Background: a damper in a belt tensioner must resist when its rod is drawn out and give way when it returns. The piston works with a thin spring disc that lies on its rod side.

- Tube: 20 mm bore, in oil, 45 bar across the piston.
- Rod stem: 5 mm, with a 7 mm shoulder that clamps disc and piston. Room on the stem for 14 mm of piston.
- Disc: 17 mm across, free to bend away from the piston. It has one 0.9 mm bleed hole, 6.5 mm from the axis, and may be fitted at any angle. The bleed must always work.
- Return passage: at least 4 mm2, shut by the disc on the other stroke.
- Nut behind: 9.2 mm across corners.
- Slit plastic band: 1 mm thick, 6 mm wide. It seals and guides the piston, which is pushed sideways with 450 N.
- Yearly need: 100,000.

The bleed may stand at any angle, so the ports cannot be separate holes under the disc. A ring channel in the top face, 2.6 mm wide and 0.8 mm deep, links them, and the bleed always opens into it.

Three 1.5 mm ports on a 6.5 mm radius give 5.3 mm2 for the return. They start 5.75 mm from the axis, clear of the nut's corners at 4.6 mm. The channel ends at 7.8 mm, so the disc still seals on a 0.7 mm rim.

All this runs straight through or sinks from one face, which suits pressing and sintering in steel. Only the band's groove is turned afterwards. It is 6.2 mm wide and leaves 1.7 mm of wall beside the ports.

The body is 19.4 mm across, 0.3 mm clear of the bore all round, so the band alone touches the tube. The band bears 450 / (20 x 6) = 3.8 MPa. The length is 12 mm, with a 5.2 mm hole for the stem.

The model, in FreeCAD:

```python
"""Piston."""

import FreeCAD as App
import Part
from FreeCAD import Vector

TUBE_D = 24
TUBE_WALL = 2
PISTON_HOLE = 5.2
PISTON_D, PISTON_L, PORTS, PORT_D, PORT_R, GALLERY_W = 19.4, 12, 3, 1.5, 6.5, 2.6
BAND_T = 1
BAND_W = 6
BAND_AT = 1.6
BORE = TUBE_D - 2 * TUBE_WALL

BAND_D = BORE - 0.04
BAND_SEAT_D = BAND_D - 2 * BAND_T

inner, outer = PORT_R - GALLERY_W / 2, PORT_R + GALLERY_W / 2

# links the ports
gallery_floor = Vector(0, 0, PISTON_L - 0.8)
gallery = Part.makeCone(outer - 0.15, outer, 0.8, gallery_floor).cut(
    Part.makeCone(inner + 0.15, inner, 0.8, gallery_floor)
)

band_start = Vector(0, 0, BAND_AT - 0.1)
band_seat = Part.makeCylinder(TUBE_D / 2, BAND_W + 0.2, band_start).cut(
    Part.makeCylinder(BAND_SEAT_D / 2, BAND_W + 0.2, band_start)
)

piston = Part.makeCylinder(PISTON_D / 2, PISTON_L)
piston = piston.cut(Part.makeCylinder(PISTON_HOLE / 2, PISTON_L))
for i in range(PORTS):
    port = Part.makeCylinder(PORT_D / 2, PISTON_L, Vector(PORT_R, 0, 0))
    port.rotate(Vector(0, 0, 0), Vector(0, 0, 1), i * 360 / PORTS)
    piston = piston.cut(port)
piston = piston.cut(gallery).cut(band_seat)

result = piston
Part.show(result)
```
